A hydraulic cylinder lifts the working end of a dredging robot. At each end its 30 mm wide eye turns on a 19.9 mm pin, held by a pair of these lugs, 31 mm apart. Measured from the pin's centre, the near wall of a 50 x 50 x 3 mm stainless cross tube with 6 mm outer corners lies 35 mm away, and the lug has to pass the load into that tube. The cylinder pushes with up to 20 kN, shared by the pair, at 18 to 50 degrees to that wall. Sewage and grit surround it, and 160 are needed a year.

Each lug takes 10 kN, most of it sideways when the working end is down, so it wants to tip off its tube. A plate standing on the thin top wall would bend that wall. I make the lug a saddle: a slot 50.3 mm wide drops over the tube and reaches 43 mm down both sides, so that welds on three walls share the load.

It is 10 mm 316 plate, laser cut. At the tube's top it is 78 mm wide, and 10 kN on 35 mm of lever gives about 35 MPa there. The legs taper to 8 mm at their ends. The eye has a radius of 22 mm round a 20 mm bore, which leaves 12 mm of wall, and the pin presses with 10,000 / (20 x 10) = 50 MPa. Welding pulls the lugs out of line, so the laser cuts the bore at only 19 mm, and each pair is drilled out and reamed together afterwards, to the 20 mm drawn here.

CAD program (CadQuery, mm):

```python
"""Ram lug. A saddle that is welded to three walls of its cross tube."""

from math import acos, atan2, cos, degrees, dist, radians, sin
import cadquery as cq

WELD_FIT = 0.3  # on a cut hole that locates a piece, as for welding


def polar(radius, angle, centre=(0, 0)):
    return centre[0] + radius * cos(radians(angle)), centre[1] + radius * sin(radians(angle))


PIVOT_D = 20
BOX, BOX_WALL, LUG_H, LUG_T = 50, 3, 35, 10


def heading(a, b):
    return degrees(atan2(b[1] - a[1], b[0] - a[0]))


def hull(*circles):
    """The outline that a string takes round circles (x, y, radius), listed anticlockwise."""
    pairs = list(zip(circles, circles[1:] + circles[:1]))
    normals = [heading(a, b) - degrees(acos((a[2] - b[2]) / dist(a[:2], b[:2]))) for a, b in pairs]
    outline = cq.Workplane("XY").moveTo(*polar(circles[0][2], normals[0], circles[0]))
    for (a, b), normal, following in zip(pairs, normals, normals[1:] + normals[:1]):
        outline = outline.lineTo(*polar(b[2], normal, b))
        if b[2]:
            middle = normal + (following - normal) % 360 / 2
            outline = outline.threePointArc(polar(b[2], middle, b), polar(b[2], following, b))
    return outline.close()


foot, shoulder = 7 - LUG_H - BOX, BOX / 2 + 4
tube = (
    cq.Workplane("XY")
    .box(BOX + WELD_FIT, 2 * BOX, LUG_T, centered=(True, True, False))
    .edges("|Z")
    .fillet(2 * BOX_WALL)
    .translate((0, -LUG_H - BOX, 0))
)

result = (
    hull((-BOX / 2 - 8, foot, 0), (BOX / 2 + 8, foot, 0), (shoulder, -LUG_H, 10), (0, 0, 22), (-shoulder, -LUG_H, 10))
    .moveTo(0, 0)
    .circle(PIVOT_D / 2)
    .extrude(LUG_T)
    .cut(tube)
)
```
